On a carrier for dip tanks, a rack slides along square tubes of stainless 316 once its clamping knobs are loose, and it must not run further than 150 mm from the middle. The tubes are 60 mm square with 5 mm corners and stand on edge, so their upper faces slope at 45 degrees. The rack's web is 6 mm thick; its openings rest directly on those upper faces, with metal reaching at least 12 mm above the tube's top corner. Somebody pushing by hand may bring it up with 500 N. The whole carrier is dipped or splashed with process liquids. Needed: 20 a year.

Because the web rests right on the tube's sloping face, anything fixed to that face will stop it. A small block is enough: 30 mm across the face, 20 mm along the tube and 8 mm high. The web covers its full 8 mm, and 500 N on 30 × 8 mm is about 2 MPa. The 2 mm weld bead across that end slopes, so the web first touches only its toe and may ride up it. The 6 mm of block above the bead then stops it, at about 3 MPa.

The flat part of the face is 50 mm wide, so 10 mm remains on each side for the weld. The 20 mm length gives those side welds something to hold against the push.

It is 316 like the tube, which avoids a weaker metal in the liquid and a mixed weld. Flat bar of 30 × 8 mm sawn every 20 mm makes it with no further work, and it has no holes or pockets to hold liquid. Side welds alone would leave a gap under the block that does, so both ends are welded shut as well, with 2 mm beads. The web then stops up to 2 mm early, which the limit of 150 mm allows.

CAD program (CadQuery, mm):

```python
"""Rack stop."""

import cadquery as cq

RACK_STOP = (20, 30, 8)

result = cq.Workplane("XY").box(*RACK_STOP, centered=(True, True, False))
```
